Catches leaks and dew under a chiller's pump and cold pipes, above the mains inlet and the compressor's terminals. Datum: middle of its four support posts; x right, y rear, mm.
- Posts: M4, on 76 × 50, ending 25 below the shelf's top. Compressor 23 below the post ends.
- To be covered: pump head at x 15 to 45, y −21 to 39; coil ends at x ±68.5, y −18; accumulator, 48 across at its drip edge, at (−77.5, 6).
- The accumulator's suction line goes down through the tray, lagged to 29.5. The bare 9.5 line must enter from the rear.
- A 2.2 capillary rises at (88, 36) and must not be touched.
- Rear panel at y 46, frames at x ±110.9, wires from x 98.
- Outlet: hose of 10 bore, straight down at (−50, 8).
- Flame-retardant; 1,500 a year; mouldings up to 250.

A folded tray would need sealed corners and a separate spout. At 1,500 a year a mould pays for both, so the tray is one moulding in ABS V0, 200 × 104 and 12 deep, with walls of 2.5 and 2° of draft.

The screw holes are the obvious leak. Each sits on a boss that rises to the height of the rim, so standing water never reaches it.

The rim runs in round the suction line and forms a collar of 29.5 that steadies its lagging. A slot 12 wide opens to the rear for the bare line. One rear corner has a radius of 30 and clears the capillary by about 3 mm.

The slot leaves a gap in the cover. Dew falls from the accumulator's edge, 48 across, and 12 mm of that edge, about 8% of its length, hangs over the slot and would drip past the tray. So the slot gets a roof once the line is in and lagged: a 15 long piece of closed-cell foam pipe insulation, for 15 mm pipe and 6 thick, in a flame-retardant grade. It is slit along its underside and pushed down over the slot's two rims, which are 17 across and stretch it enough to hold it. With one end against the lagging it reaches about 30 behind the line's middle, 6 past the dripping edge, and its round back sheds the drops into the tray on both sides. The model shows the tray alone.

The hose tail is moulded on, 18 long with a 5.6 bore that starts in a shallow funnel. The floor itself is flat, so a film of water stays behind until it dries.

The model, in build123d:

```python
"""Drip tray. Its origin is level with the posts' lower ends and 8 in front of their middle; z points up."""

from build123d import *

T = 1.2  # panels, frames, deck and tank; inside bend radius one thickness
CLEAR = {3: 3.4, 4: 4.8, 5: 5.5}
HEIGHT = 536
CEILING = HEIGHT - T
WALL, ROOT_R = 2.5, 0.7  # mouldings, and the radius in their inside corners
SPILL_FUNNEL = 0.8
SPILL_HOLE, SPILL_BORE = 12.5, 5.6
HOSE_BORE = 10
BARB_L = 18
TANK_H = 240
FOAM = 20
WELD_FLANGE, STOP_NUT_H = 1, 3.2  # a weld stud's flange, and the nut under it against which the rim is drawn
GASKET_GAP = WELD_FLANGE + STOP_NUT_H
TANK_TOP = CEILING - GASKET_GAP
TANK_Z = TANK_TOP - TANK_H
COIL_X = 68.5
SHELF_Z = TANK_Z - T - FOAM
DRIP_X, DRIP_Y, DRIP_L, DRIP_H, DRIP_R, DRIP_DRAFT = (-108, 92), 152, 104, 12, 8, 2  # the tray under the pump, the hose joints and both ends of the coil
DRIP_CORNER_R, DRIP_SLOT = 30, 12  # one corner clears the capillary; the bare suction line goes in through the slot, which is then roofed with slit foam tube
DRIP_POST_Y, DRIP_POST_PITCH, DRIP_POST, DRIP_BOSS_R, DRIP_OUTLET = 160, (76, 50), 25, 8, (-50, 168)
ACCUMULATOR_Y, ACCUMULATOR_Z, SWIRL = 166, 337, 9  # the coil enters it off centre, which throws the liquid to the wall
SUCTION_SLEEVE_D = 29.5
DOWN = (0, 0, -1)
SIDES = (1, -1)
HANGING = (Align.CENTER, Align.CENTER, Align.MAX)


def corners(w, h):
    return [(i * w / 2, j * h / 2) for i in SIDES for j in SIDES]


ACCUMULATOR_AT = Pos(-COIL_X - SWIRL, ACCUMULATOR_Y, ACCUMULATOR_Z)
DRIP_AT = Pos(0, DRIP_Y, SHELF_Z - DRIP_POST)
DRIP_POSTS = [DRIP_AT * Pos(x, DRIP_POST_Y - DRIP_Y + y) for x, y in corners(*DRIP_POST_PITCH)]
DRIP_SPIGOT = Pos(*DRIP_OUTLET, SHELF_Z - DRIP_POST - DRIP_H)


def outline(points):
    """A polygon; a third number rounds that corner."""
    with BuildSketch() as shape:
        with BuildLine():
            Polyline(*[p[:2] for p in points], close=True)
        make_face()
        for x, y, radius in (p for p in points if len(p) == 3):
            fillet(shape.vertices().sort_by_distance((x, y))[0], radius)
    return shape.sketch


def turned(profile, mode=Mode.ADD, at=Location()):
    """Revolves (radius, z) points about the z axis of at."""
    revolve(at * Plane.XZ.location * outline(profile), Axis(at), mode=mode)


def drip_outline(inset):
    """The tray's rim, which runs in round the lagged suction line and steadies it."""
    (left, right), half, line = DRIP_X, DRIP_L / 2, (DRIP_AT.inverse() * ACCUMULATOR_AT).position
    with BuildSketch() as shape:
        add(outline([(left, -half, DRIP_R), (right, -half, DRIP_R), (right, half, DRIP_CORNER_R), (left, half, DRIP_R)]))
        with Locations(Pos(line.X, line.Y) * Rot(0, 0, 90)):
            Circle(SUCTION_SLEEVE_D / 2, mode=Mode.SUBTRACT)
            Rectangle(half, DRIP_SLOT, align=(Align.MIN, Align.CENTER), mode=Mode.SUBTRACT)
        fillet(shape.vertices().filter_by_position(Axis.X, line.X - DRIP_SLOT, line.X + DRIP_SLOT), DRIP_R)
        if inset:
            offset(amount=-inset)
    return shape.sketch


def drip_pan(inset):
    """The tray as a solid, that far inside its outer faces; a boss rises to each post."""
    with BuildPart() as pan:
        extrude(drip_outline(inset), DRIP_H - inset, dir=DOWN)
        draft(pan.faces().filter_by(Plane.XY, reverse=True), Plane.YX, DRIP_DRAFT)
        r = DRIP_BOSS_R - WALL + inset
        for post in DRIP_POSTS:
            turned([(0, inset - WALL), (r, inset - WALL, ROOT_R + inset), (r + 0.4, -DRIP_H), (0, -DRIP_H)], Mode.SUBTRACT, DRIP_AT.inverse() * post)
        fillet(pan.edges().group_by(Axis.Z)[0], WALL + ROOT_R - inset)
    return pan.part


spigot = DRIP_AT.inverse() * DRIP_SPIGOT
with BuildPart() as tray:
    add(drip_pan(0))
    add(drip_pan(WALL), mode=Mode.SUBTRACT)
    turned([(0, 1), (SPILL_HOLE / 2, 1), (SPILL_HOLE / 2, 0), (HOSE_BORE / 2 + 0.3, 0, ROOT_R), (HOSE_BORE / 2, -BARB_L), (0, -BARB_L)], at=spigot)
    turned([(0, WALL), (SPILL_BORE / 2 + 1.2, WALL), (SPILL_BORE / 2 + 0.3, WALL - SPILL_FUNNEL), (SPILL_BORE / 2, -BARB_L), (0, -BARB_L)], Mode.SUBTRACT, spigot)
    with Locations(*[DRIP_AT.inverse() * post for post in DRIP_POSTS]):
        Cone(CLEAR[4] / 2, CLEAR[4] / 2 + 0.05, WALL, align=HANGING, mode=Mode.SUBTRACT)

result = tray.part
```
